- Rubbing strip round the foot of a driverless carrier's nose. It takes scrapes from pallets and trolleys before the 3 mm wall behind it does.
- Datum: floor, centre line and nose tip.
- The wall's outer face: 744 mm wide; from the tip each front face runs back at 14° to a corner 93 mm behind it, then straight to 438 mm behind the tip. Corners are rounded to 32 mm. The wall's lower edge is 32 mm above the floor.
- A skirt's M5 screws pass through wall and strip, 54 mm above the floor: on each front face 110 and 305 mm from the tip, and on each side 378 mm behind it.
- On the left, a reader housing's floor meets the wall 80 mm above the ground. The housing's two end walls reach down to 32 mm, and are cut out to fit round the strip.
- The vehicle weighs up to 960 kg and moves at 0.5 m/s; people brush past it.
- 80 a year.

A strip that gets scraped should be thicker than the wall it guards, so I use 4 mm S235 over the 3 mm wall. It can be welded on and coated with it. 

It starts level with the wall's edge at 32 mm and is 45 mm high. Its top at 77 mm stays 3 mm below the reader housing's floor, so the strip runs round the nose unbroken.

The blank is laser-cut with its six 5.5 mm screw holes, then bent three times with a radius punch: at the tip and at both corners. The inner radius of 32 mm lies on the wall's outer one. People touch the edges, and the piece is too large to tumble, so its cut edges get a 0.3 mm chamfer at the bench.

The part in FreeCAD (millimetres):

```python
"""Nose band.

x runs across from the centre line, z up from the floor, and y from nose to tail, with the wall's nose tip at y = -633.
"""

import math
import FreeCAD as App
import Part
from FreeCAD import Vector


def tan(angle):
    return math.tan(math.radians(angle))


def polar(radius, angle):
    return radius * math.cos(math.radians(angle)), radius * math.sin(math.radians(angle))


def both(points):
    """The right half of an outline or pattern, followed by its left half."""
    return [*points, *[(-x, y) for x, y in points[::-1] if x]]


CLEAR = {3: 3.4, 4: 4.5, 5: 5.5, 6: 6.6, 8: 9, 10: 11}  # clearance holes, ISO 273
EDGE_BREAK = 0.3  # chamfer on the cut edges that a hand meets, made at the bench on pieces too large to tumble
FRONT_Y1 = -195
BASE_X = 372
BASE_Z0 = 32
CORNER_R = 32
NOSE_Y, NOSE_ANGLE = -633, 14
BAND_T, BAND_H = 4, 45
SKIRT_SCREW_Z = 54


def round_off(line, radius):
    """The edges of a polyline with its corners rounded to this radius."""
    edges = []
    start = line[0]
    for a, b, c in zip(line, line[1:], line[2:]):
        to_a, to_c = (a - b).normalize(), (c - b).normalize()
        half = to_a.getAngle(to_c) / 2
        p = b + to_a * (radius / math.tan(half))
        q = b + to_c * (radius / math.tan(half))
        middle = b + (to_a + to_c).normalize() * (radius / math.sin(half) - radius)
        edges += [Part.LineSegment(start, p).toShape(), Part.Arc(p, middle, q).toShape()]
        start = q
    return [*edges, Part.LineSegment(start, line[-1]).toShape()]


def cut_edges(sheet, thickness):
    """The edges where a sheet's two sides meet its cut faces."""
    return [
        e for e in sheet.Edges
        if abs(e.Length - thickness) > 0.01
        and (e.BoundBox.ZLength < 1 or e.CenterOfMass.y > FRONT_Y1 - 0.01)
    ]


def shifted(line, distance):
    """The polyline moved to its left."""
    ways = [(b - a).normalize() for a, b in zip(line, line[1:])]
    lefts = [Vector(-w.y, w.x, 0) for w in (ways[0], *ways, ways[-1])]
    return [p + (a + b) * (distance / (1 + a.dot(b))) for p, a, b in zip(line, lefts, lefts[1:])]


def folded(line, thickness, radius):
    """Section of a sheet that lies left of the polyline and is bent to the left at each corner with this inner radius."""
    back = shifted(line, thickness)
    return Part.Face(Part.Wire([
        *round_off(line, radius + thickness),
        Part.LineSegment(line[-1], back[-1]).toShape(),
        *round_off(back[::-1], radius),
        Part.LineSegment(back[0], line[0]).toShape(),
    ]))


def on_wall(line, leg, along):
    """A place on a base wall at the height of the skirt's screws, and the wall's outward normal."""
    a, way = line[leg], (line[leg + 1] - line[leg]).normalize()
    return a + way * along + Vector(0, 0, SKIRT_SCREW_Z), Vector(way.y, -way.x, 0)


def drill_at(part, places, diameter, depth=10):
    """The part with holes through a wall at these places."""
    return part.cut([
        Part.makeCylinder(diameter / 2, 2 * depth, origin - normal * depth, normal)
        for origin, normal in places
    ])


NOSE_CORNER_Y = NOSE_Y + BASE_X * tan(NOSE_ANGLE)
NOSE_LINE = [Vector(x, y, 0) for x, y in both([(BASE_X, FRONT_Y1), (BASE_X, NOSE_CORNER_Y), (0, NOSE_Y)])[::-1]]
FACET = BASE_X / polar(1, NOSE_ANGLE)[0]
NOSE_SCREWS = [on_wall(NOSE_LINE, *p) for p in ((0, 60), (1, FACET - 305), (1, FACET - 110), (2, 110), (2, 305), (3, FRONT_Y1 - NOSE_CORNER_Y - 60))]

section = folded(shifted(NOSE_LINE, -BAND_T), BAND_T, CORNER_R)
section.translate(Vector(0, 0, BASE_Z0))
strip = section.extrude(Vector(0, 0, BAND_H))
strip = strip.makeChamfer(EDGE_BREAK, cut_edges(strip, BAND_T))
strip = drill_at(strip, NOSE_SCREWS, CLEAR[5])

result = strip
Part.show(result)
```
